- Soft gripping face of a robot fingertip, pressed on objects with up to 10 N and dragged across them.
- It sits in a printed ASA tip shell, which can be recessed to suit.
- Datum: the end joint's hinge. Distances run along the finger, then toward the palm.
- Shell surface: 10.8 mm out at 12 mm, 11.4 at 17.5, 11.0 at 23, 9.6 at 27.7 and 7.6 at 31.2.
- Half width of the shell at those places: 8.6, 8.1, 7.8, 7.2 and 6 mm.
- A metal core fills the shell up to 4.2 mm out, as far as 18.1 mm along, where its palm-side edge is rounded to a radius of 1.1 mm. Leave at least 1.5 mm of plastic over it. Up to 9.35 mm along, the shell's palm side is open for the core's lever.
- Objects must touch the pad before the shell.
- 300 a year; the shell must not soften while the pad is made.

Silicone gives grip and follows small parts. It is pressed and cured in the shell's own recess, which acts as part of the mould, so the fit is exact. Curing on primer at 70 °C keeps the ASA below its softening point.

The pad is an oval, about 21 × 13 mm at the surface and 5.3 mm thick in the middle, measured from its bed. Its face follows the fingertip but stands 0.25 mm proud, so it makes contact first. The sides flare at 30 degrees from a bed of 18.1 × 9.9 mm, which puts most of the rubber where objects touch.

Dragging tries to peel the pad out, and primer alone is a poor safeguard in hard use. A dovetail under the bed, 1 mm deep and undercut by 0.7 mm all round, locks it in place. About 1.6 mm of plastic remains between the dovetail and the metal core at the thinnest place.

CAD program (CadQuery, mm):

```python
"""Finger pad. Its bed lies on z = 0; +z points out of the finger and +y toward its tip.

The origin, the bed's middle, lies 21.35 mm along from the hinge and 6.2 mm toward the palm; +z leans 7.7 degrees toward the tip.
"""

import math
import cadquery as cq

TIP_ROWS = ((-1, 9, -10, 8.4), (6, 9.2, -10.6, 8.2), (12, 8.6, -10.8, 6.2), (17.5, 8.1, -11.4, 4.6), (23, 7.8, -11, 3.5), (27.7, 7.2, -9.6, 2.4), (31.2, 6, -7.6, 1.2), (33.2, 3.8, -5.4, -0.2), (33.9, 1.2, -3.4, -1.8))
PAD = (11, 31.7, 12.5)  # from, to, width
PAD_FLOOR = (-7.6, -4.8)  # y of its bed at both ends
TIP_FULLNESS = 2.3
PAD_PROUD = 0.25
PAD_BED = 1.3
PAD_FLARE = 30
PAD_KEY = (3, 1, 0.7)  # a dovetail under the pad: its inset, depth and undercut


def section(z, x0, x1, y0, y1, fullness):
    """A smooth outline at height z: fullness 2 is an ellipse, 6 nearly a rectangle."""
    points = []
    for k in range(32):
        c, s = math.cos(k * math.pi / 16), math.sin(k * math.pi / 16)
        r = (abs(c) ** fullness + abs(s) ** fullness) ** (-1 / fullness)
        points.append(cq.Vector((x0 + x1 + (x1 - x0) * r * s) / 2, (y0 + y1 + (y1 - y0) * r * c) / 2, z))
    return cq.Wire.assembleEdges([cq.Edge.makeSpline(points, periodic=True, parameters=list(range(33)))])


def tip_body(grow=0.0):
    return cq.Solid.makeLoft([section(z, -half - grow, half + grow, front - grow, back + grow, TIP_FULLNESS) for z, half, front, back in TIP_ROWS])


def pad_plane():
    """The bed of the pad; its normal points out of the finger."""
    (z0, z1, _), (y0, y1) = PAD, PAD_FLOOR
    return cq.Plane(origin=(0, (y0 + y1) / 2, (z0 + z1) / 2), xDir=(1, 0, 0), normal=(0, z0 - z1, y1 - y0))


def pad_room():
    """The oval recess, which widens from its bed, and the dovetail under it."""
    (z0, z1, width), (inset, depth, undercut) = PAD, PAD_KEY
    length, bed, flare = z1 - z0 - width, width - 2 * PAD_BED, 8 * math.tan(math.radians(PAD_FLARE))

    def oval_loft(low, high):
        (h0, grow0), (h1, grow1) = low, high
        d0, d1 = bed + 2 * grow0, bed + 2 * grow1
        return (
            cq.Workplane("XY", origin=(0, 0, h0))
            .slot2D(length + d0, d0, 90)
            .workplane(offset=h1 - h0)
            .slot2D(length + d1, d1, 90)
            .loft(ruled=True)
        )

    return oval_loft((0, 0), (8, flare)).union(oval_loft((-depth, undercut - inset), (0, -inset)))


body = tip_body(PAD_PROUD).moved(cq.Location(pad_plane()).inverse)
pad = pad_room().intersect(cq.Workplane(obj=body))

result = pad
```
